- Clear jug of a soup maker: holds 1.6 L of boiling soup, shows two fill levels (1.3 and 1.6 L), pours opposite the handle and lets steam out there. Radii from its axis, z from the worktop.
- Lid: 80.5 radius flange rests on the rim at z=235; its ribs, radius 75.6, centre it in the mouth.
- Heated pan below: radius 63.7, rim top at z=42.8, under a gasket that needs a 3.2 gap.
- Clamp ring: top face z=38, six 2.9 screws at radius 68.2, from 30° every 60°.
- Base: top z=43.8, inside radius 72.8, with four hollows of radius 10 that reach in to radius 70.7, at 45°, 135°, 225° and 315°.
- Handle: 6 mm bosses cross the mid-plane at x=86, z=222 and x=83, z=55, in a 3.3 wide slot. It carries 52 N.
- A blade spins the soup.
- 150,000 a year.

It must be clear, take boiling soup and include its handle mounts, so I mould it in copolyester with a 3 mm wall. The wall leans 1.35°, so the core draws out of the mouth.

A ledge with its underside at z=46 gives the gasket its 3.2 mm gap. A collar beside it stiffens it, and six bosses end at z=38 to stop the clamp ring.

The flutes follow the base's hollows and stand inward as ribs, which break the swirl. The spout starts about 36 mm below the rim and reaches past the lid's flange, so steam has a way out.

Two 3 mm lugs, formed by slides, take the handle's bosses. The upper hole is round and carries the weight: 52 N on a 7.3 mm lever gives 4.5 MPa in bending at the root. The lower hole is 2.4 mm longer than wide, since the hot jug grows about 0.9 mm between the lugs.

The part in FreeCAD (millimetres):

```python
"""Jug."""

import FreeCAD as App
import Part
from FreeCAD import Vector
from math import acos, atan, cos, degrees, radians, sin, tan

WALL = 2.2
DRAFT = 0.55  # ribs and bosses
PILOT = 2.45
BOSS_D = 6.2
JUG_Z, RIM_Z, JUG_FOOT_R, RIM_R, JUG_WALL = 44, 235, 74.5, 79, 3
LEDGE_Z, LEDGE_R = 46, 60.5
COLLAR_R = 64.8  # stiffens the ledge beside the gasket, and centres it
SPOUT_X, SPOUT_R, SPOUT_DROP, SPOUT_ROOT_X, SPOUT_ROOT_R = -71, 21, 50, -58, 15
FLUTE_R, FLUTE_DEPTH, FLUTE_TOP, FLUTE_NOSE = 10, 3.8, 128, 50
LEVELS = (124, 141.5)  # where the jug holds 1.3 and 1.6 L
LUGS, LUG_T, LUG_R = [(86, 222), (83, 55)], 3, 6.5  # x, z
LUG_SLOT = 2.4  # the lower lug slides on its boss as the hot jug grows
SPIGOT_Z, SPIGOT_R = 41, 72.5  # centres the base
CLAMP_PITCH_R, CLAMP_ANGLES = 68.2, range(30, 360, 60)
RING_Z = 35.5
RING_T = 2.5


def polar(r, angles):
    return [Vector(r * cos(radians(a)), r * sin(radians(a)), 0) for a in angles]


def jug_r(z):
    return JUG_FOOT_R + (RIM_R - JUG_FOOT_R) * (z - JUG_Z) / (RIM_Z - JUG_Z)


def spun(profile):
    """An (r, z) profile revolved about z."""
    return Part.Face(profile).revolve(Vector(0, 0, 0), Vector(0, 0, 1), 360)


def peg(d, tip, root, draft):
    """A round on z, d across at its tip and widening by the draft toward its root."""
    height = abs(root - tip)
    return Part.makeCone(
        d / 2,
        d / 2 + height * tan(radians(draft)),
        height,
        Vector(0, 0, tip),
        Vector(0, 0, root - tip),
    )


def pilot(d, mouth, floor):
    """A cored hole, d across at its mouth."""
    return peg(d - 2 * abs(floor - mouth) * tan(radians(DRAFT)), floor, mouth, DRAFT)


def flutes(inset):
    """Four round-nosed bars that lean with the jug's wall and shape its flutes, and the base's."""
    r, nose = FLUTE_R + inset, FLUTE_NOSE + inset
    half = acos((nose - r) / nose) / 2
    foot = Vector(0, 0, -5)
    corner = Vector(r, 0, -5)
    shoulder = Vector(r, 0, FLUTE_TOP)
    middle = Vector(r - nose + nose * cos(half), 0, FLUTE_TOP + nose * sin(half))
    top = Vector(0, 0, FLUTE_TOP + (nose**2 - (nose - r) ** 2) ** 0.5)
    bar = spun(
        Part.Wire([
            Part.LineSegment(foot, corner).toShape(),
            Part.LineSegment(corner, shoulder).toShape(),
            Part.Arc(shoulder, middle, top).toShape(),
            Part.LineSegment(top, foot).toShape(),
        ])
    )
    bar = bar.rotated(Vector(0, 0, 0), Vector(0, 1, 0), degrees(atan(jug_r(1) - jug_r(0))))
    bar = bar.translated(Vector(jug_r(0) + FLUTE_R - FLUTE_DEPTH, 0, 0))
    return [bar.rotated(Vector(0, 0, 0), Vector(0, 0, 1), a) for a in range(45, 360, 90)]


def jug_form(inset):
    """The jug's outside, or with its wall as the inset, the room inside."""
    foot = LEDGE_Z + inset if inset else JUG_Z
    form = Part.makeCone(jug_r(foot) - inset, RIM_R - inset, RIM_Z - foot, Vector(0, 0, foot))
    if inset:
        form = form.makeFillet(1.5, [min(form.Edges, key=lambda e: e.CenterOfMass.z)])
    spout_root = Part.makeCircle(SPOUT_ROOT_R - inset, Vector(SPOUT_ROOT_X, 0, RIM_Z - SPOUT_DROP))
    spout_rim = Part.makeCircle(SPOUT_R - inset, Vector(SPOUT_X, 0, RIM_Z))
    spout = Part.makeLoft([Part.Wire(spout_root), Part.Wire(spout_rim)], True, True)
    return form.fuse(spout).cut(flutes(inset))


def slot(length, d):
    """A round-ended bar along x, as thick as a lug and centred on the origin."""
    x, y, r = (length - d) / 2, -LUG_T / 2, d / 2
    outline = Part.Wire([
        Part.LineSegment(Vector(-x, y, -r), Vector(x, y, -r)).toShape(),
        Part.Arc(Vector(x, y, -r), Vector(x + r, y, 0), Vector(x, y, r)).toShape(),
        Part.LineSegment(Vector(x, y, r), Vector(-x, y, r)).toShape(),
        Part.Arc(Vector(-x, y, r), Vector(-x - r, y, 0), Vector(-x, y, -r)).toShape(),
    ])
    return Part.Face(outline).extrude(Vector(0, LUG_T, 0))


spigot = peg(2 * SPIGOT_R - 0.2, SPIGOT_Z, JUG_Z, 1).cut(flutes(WALL + 0.3))
seat = (
    peg(2 * (SPIGOT_R - WALL) - 0.2, LEDGE_Z, SPIGOT_Z - 1, 1)
    .cut(flutes(JUG_WALL + 1.2))
    .cut(peg(2 * (COLLAR_R + WALL), SPIGOT_Z, LEDGE_Z, 1))
    .fuse(peg(2 * COLLAR_R, LEDGE_Z, SPIGOT_Z, 1))
)

jug = jug_form(0).fuse(spigot)
for x, z in LUGS:
    lug = slot(4 * LUG_R, 2 * LUG_R).translated(Vector(x - LUG_R, 0, z))
    if (x, z) == LUGS[0]:
        hole = Part.makeCylinder(
            (BOSS_D + 0.1) / 2, LUG_T, Vector(x, -LUG_T / 2, z), Vector(0, 1, 0)
        )
    else:
        hole = slot(BOSS_D + 0.1 + LUG_SLOT, BOSS_D + 0.1)
        hole = hole.rotated(Vector(0, 0, 0), Vector(0, 1, 0), 90).translated(Vector(x, 0, z))
    jug = jug.fuse(lug.cut(hole))
jug = jug.cut(jug_form(JUG_WALL)).cut(seat)
jug = jug.cut(peg(2 * LEDGE_R, LEDGE_Z, LEDGE_Z + JUG_WALL, 10))

clamps = polar(CLAMP_PITCH_R, CLAMP_ANGLES)
boss = peg(BOSS_D, RING_Z + RING_T, LEDGE_Z, DRAFT)
core = pilot(PILOT + 0.05, RING_Z + RING_T, LEDGE_Z + 0.7)
jug = jug.fuse([boss.translated(p) for p in clamps])
jug = jug.cut([core.translated(p) for p in clamps])

for z in LEVELS:
    tick = spun(
        Part.makePolygon([
            Vector(jug_r(z) - 0.2, 0, z - 0.4),
            Vector(RIM_R, 0, z - 0.9),
            Vector(RIM_R, 0, z + 0.9),
            Vector(jug_r(z) - 0.2, 0, z + 0.4),
            Vector(jug_r(z) - 0.2, 0, z - 0.4),
        ])
    )
    front = Part.makeBox(12, RIM_R + 1, 2, Vector(-6, -(RIM_R + 1), z - 1))
    jug = jug.cut(tick.common(front))

result = jug.removeSplitter()
Part.show(result)
```
